- Brings a robot joint's output angle back through the hollow motor shaft to an encoder, and guides the joint's wires.
- Heights start at the lip inside the output flange on which it stands. The flange's seat is 12.00 mm in bore and 8 mm deep.
- On the way it passes the shaft's 16 mm bore and, from 127.6 to 138.6, a 13 mm bore. Both spin at up to 2020 rpm and must not touch it.
- The encoder ring slides on from the far end: 12 mm bore, from 142.1 to 153.1. An M2 screw with a 0.95 mm point, 1.8 mm below the ring's top, must fix its angle.
- Inside: two 2.7 mm wires and a twisted pair 2 mm thick, side by side. In the first 8 mm a rubber grip, made for an 11 mm bore, holds them so that they turn with the flange. A bush with an 8.4 mm opening guards the far mouth.
- Each robot takes two, 6,000 a year.

Both neighbours want 12 mm outside, and the bush needs room round its 8.4 mm opening. A drawn stainless tube with an 11 mm bore leaves 0.5 mm of wall, enough here because it turns only an encoder ring and the grip with its three wires. I face it to 153.1 mm.

Grinding gives two diameters. The first 8 mm are 12.02 mm, a light press in the flange. The rest is 11.99 mm, so the encoder ring slides on. In the 13 mm bore only 0.5 mm is left all round, so the tube is pressed in with retaining compound in a guide that holds its far end within 0.05 mm of the axis.

A slot 1 mm wide and 3 mm deep, open at the far end, takes the screw's point. It sets the ring's angle and leaves its height free.

The part in FreeCAD (millimetres):

```python
"""Large cable tube. z = 0 is the axis of the joint's side port; the flange's lip, where the brief's heights start, is at z = -90."""

import FreeCAD as App
import Part
from FreeCAD import Vector
from math import cos, radians, sin

# The large joint module. Its axis is z, with the lid toward +z and the output toward -z; the side port points along +x.
nose = 80  # from the port's axis to the output end
gear_set = 4  # how far the gear lies inside the nose
tube_seat = 8  # how deep the cable tube is pressed into the output flange
seat = 17  # face that the rear plate lies on
plate = 5
bearing = (6805, 25, 37, 7)  # number, bore, outside, width

FIT = 0.02
PRESS = 0.01
RACE_SLIP = 0.005
PILOT = 2
PRELOAD_H = 1
TUBE_R = 6
TUBE_BORE = 5.5
PAD_H = 3
BOARD_T = 1.6
BRACKET_POST = 19
SHIM_T = 1
BRACKET_T = 3
FLEXURE_POST = 10
BRACKET_Z = BRACKET_POST + SHIM_T
BRACKET_TOP = BRACKET_Z + BRACKET_T
FLEXURE_Z = BRACKET_TOP + FLEXURE_POST
TUBE_TOP = FLEXURE_Z + 3.5
ENCODER_BEARING = (6803, 17, 26, 5)
SET_ANGLE = 190  # set screws face the low side of the rim

gear_z = gear_set - nose
plate_top = seat + plate
front_z = gear_z + PILOT - bearing[3]
board_top = plate_top + PAD_H + BOARD_T
tube_z = front_z - PRELOAD_H - tube_seat


def polar(r, angle, z=0):
    return Vector(r * cos(radians(angle)), r * sin(radians(angle)), z)


def cable_tube_section():
    """Ground: g6 to slide through the encoder's hub, and a press fit in the flange, whose seat is bored with the bearing's pocket.
    It is pressed in with retaining compound, in a guide that holds its far end within 0.05 of the axis."""
    pressed, outer, top = TUBE_R + PRESS, TUBE_R - RACE_SLIP, board_top + TUBE_TOP
    chamfer = 0.2
    corners = [
        (TUBE_BORE, tube_z),
        (pressed - chamfer, tube_z),
        (pressed, tube_z + chamfer),
        (pressed, tube_z + tube_seat),
        (outer, tube_z + tube_seat),
        (outer, top - chamfer),
        (outer - chamfer, top),
        (TUBE_BORE, top),
    ]
    points = [Vector(r, 0, z) for r, z in corners]
    return Part.Face(Part.makePolygon(points + points[:1]))


RING_HUB = ENCODER_BEARING[1] / 2 - FIT
RING_SLOT, RING_SLOT_Z = (5, 1), TUBE_TOP - 0.5  # open at the tube's end: the point of the output encoder ring's screw lies in it, and clocks the ring


def ring_slot():
    length, width = RING_SLOT
    r = width / 2
    middle = polar(RING_HUB, SET_ANGLE, board_top + RING_SLOT_Z)
    side = polar(r, SET_ANGLE + 90)
    straight = Vector(0, 0, length / 2 - r)
    end = Vector(0, 0, length / 2)
    low_left, low_right = middle - straight - side, middle - straight + side
    high_left, high_right = middle + straight - side, middle + straight + side
    outline = Part.Wire([
        Part.Arc(low_left, middle - end, low_right).toShape(),
        Part.LineSegment(low_right, high_right).toShape(),
        Part.Arc(high_right, middle + end, high_left).toShape(),
        Part.LineSegment(high_left, low_left).toShape(),
    ])
    return Part.Face(outline).extrude(polar(-4, SET_ANGLE))


def make_cable_tube():
    tube = cable_tube_section().revolve(Vector(0, 0, 0), Vector(0, 0, 1), 360)
    return tube.cut(ring_slot())


result = make_cable_tube()
Part.show(result)
```
